An aerial arch stands on the thin deck of a survey boat, and each of its feet is screwed down into a part hidden under the deck. Design that part.

- Deck: ASA, 2.7 mm thick, with two 9.2 mm holes 38 mm apart.
- Two M6 screws come down through the holes; their tips end 9.3 mm below the deck's underside.
- Pull on one screw: up to 360 N, when somebody grabs the antenna.
- Nobody can reach the part once the deck is bonded to the hull. It must stay put when the screws are out, and must not turn with them.
- No water may enter the hull along the screws, fitted or not.
- Free depth under the deck: 19 mm.
- Salt air, damp bilge.
- 480 pieces a year.

Loose nuts would turn and leak, so both threads go into one block that is bonded under the deck. It is milled from 6061-T6 flat bar and anodised against the damp.

The block is 18 x 58 mm and 16 mm thick. Two pilots, 9 mm across and 2 mm high, enter the deck's holes with 0.1 mm a side. They locate the block during bonding and take side loads directly, and each lengthens its thread upward.

The M6 holes are blind: 15 mm deep from the pilot's top, 13 mm of it threaded, with 3 mm of solid metal below. A missing screw therefore opens no path into the hull. The screw engages 9.3 + 2 = 11.3 mm, nearly two diameters, which is ample in aluminium for 360 N.

The vertical corners have 4 mm radii, and a 0.3 mm chamfer leads each pilot into its hole.

The model, in CadQuery:

```python
"""Foot plate. Its pilots enter the deck's holes; its threads are blind, so that no water follows the screws in.
z points up from the pilots' tops; the deck's underside lies at z = -2."""

import cadquery as cq

ARCH_SCREW_Y = 19
PLATE_R = 4
FOOT_PLATE = (18, 58, 16)
FOOT_PLATE_BORE = 15
PILOT_D = 9
PILOT_H = 2
PILOT_CHAMFER = 0.3


def foot_screws():
    return [(0, -ARCH_SCREW_Y), (0, ARCH_SCREW_Y)]


length, width, height = FOOT_PLATE

plate = (
    cq.Workplane("XY", origin=(0, 0, -PILOT_H))
    .rect(length, width)
    .extrude(-height)
    .edges("|Z")
    .fillet(PLATE_R)
)
pilots = (
    cq.Workplane("XY", origin=(0, 0, -PILOT_H))
    .pushPoints(foot_screws())
    .circle(PILOT_D / 2)
    .extrude(PILOT_H)
    .faces(">Z")
    .edges()
    .chamfer(PILOT_CHAMFER)
)
plate = (
    plate.union(pilots)
    .copyWorkplane(cq.Workplane("XY"))
    .pushPoints(foot_screws())
    .hole(6, FOOT_PLATE_BORE)  # M6
)

result = plate
```
